- Back wall of the pocket by which a marching drum hangs on its harness; it keeps the harness blade off the drum's plastic skin.
- Datum: the pocket's centre on the skin, a cylinder of 125.5 mm radius.
- Blade: upright flat steel, 40 x 5 mm nominal, at most 5.5 mm thick plus powder coat. It slides in from below over the pocket's 60 mm height.
- The pocket's front is a steel cover whose inner face lies 7.2 mm off the skin. Its two feet sit on this part, square to the radius at 15° either side.
- Four M4 screws pass through feet, part and drum wall at ±15°, 23 mm above and below the centre.
- Worst load: the blade's edge presses towards the drum with 480 N near the pocket's lower end.
- Rain and scraping; 6,000 a year.

Between cover and skin there are 7.2 mm, and the thickest blade needs 5.5 mm plus its coat. A 1.2 mm plate leaves 6 mm, enough for both. It is backed by the drum's wall, so plain DC01 steel is sufficient, blanked, bent and chromed against scraping and rain.

The blade is flat and the drum is round. The plate's middle, about 33 mm wide, is therefore flat and touches the skin along its centre line. Two wings are bent back by 15 degrees each, so that they lie against the drum exactly where the screws pass. The cover's feet clamp them there, and the plate needs no fixings of its own.

It is 60 mm high, the full height of the pocket, so the blade's pressure at the lower end meets steel. The four holes are 4.5 mm, and the corners are rounded at 2.5 mm so that they do not cut the skin.

The model, in CadQuery:

```python
"""Clip plate."""

from math import radians, tan
import cadquery as cq

SHELL_R = 125
WRAP_T = 0.5
WRAP_R = SHELL_R + WRAP_T
M4_CLEAR = 4.5
BEND_R = 2
TOE = 5.5
FOOT_ROUND = 2.5
PLATE_T = 1.2
CLIP_H = 60
CLIP_SCREW_Y = 23
CLIP_SCREW_AT = 15


def aside(angle, y=0):
    """A place on the wrap beside a fitting's origin."""
    return (
        cq.Location((0, y, -WRAP_R))
        * cq.Location((0, 0, 0), (0, 1, 0), angle)
        * cq.Location((0, 0, WRAP_R))
    )


def clip_plate_line(height):
    """The line (x, z), at a height over the wrap, of the pocket's flat back, and of its wings under the cover's feet."""
    knee = (WRAP_R + height) * tan(radians(CLIP_SCREW_AT / 2))
    x, _, z = (aside(CLIP_SCREW_AT) * cq.Location((TOE, 0, height))).toTuple()[0]
    return [(-x, z), (-knee, height), (knee, height), (x, z)]


plate = (
    cq.Workplane("XZ")
    .polyline(clip_plate_line(PLATE_T) + clip_plate_line(0)[::-1])
    .close()
    .extrude(CLIP_H / 2, both=True)
)

# the bends: outside, then inside
plate = plate.edges("|Y and >Z").fillet(BEND_R + PLATE_T)
plate = plate.edges("|Y").filter(lambda e: abs(e.Center().z) < 0.001).fillet(BEND_R)

# the corners of the wings
plate = plate.edges().filter(lambda e: abs(e.Length() - PLATE_T) < 0.001).fillet(FOOT_ROUND)

screws = (
    cq.Workplane("XY")
    .pushPoints([
        aside(a, y)
        for a in (-CLIP_SCREW_AT, CLIP_SCREW_AT)
        for y in (-CLIP_SCREW_Y, CLIP_SCREW_Y)
    ])
    .cylinder(3 * PLATE_T, M4_CLEAR / 2)
)

result = plate.cut(screws)
```
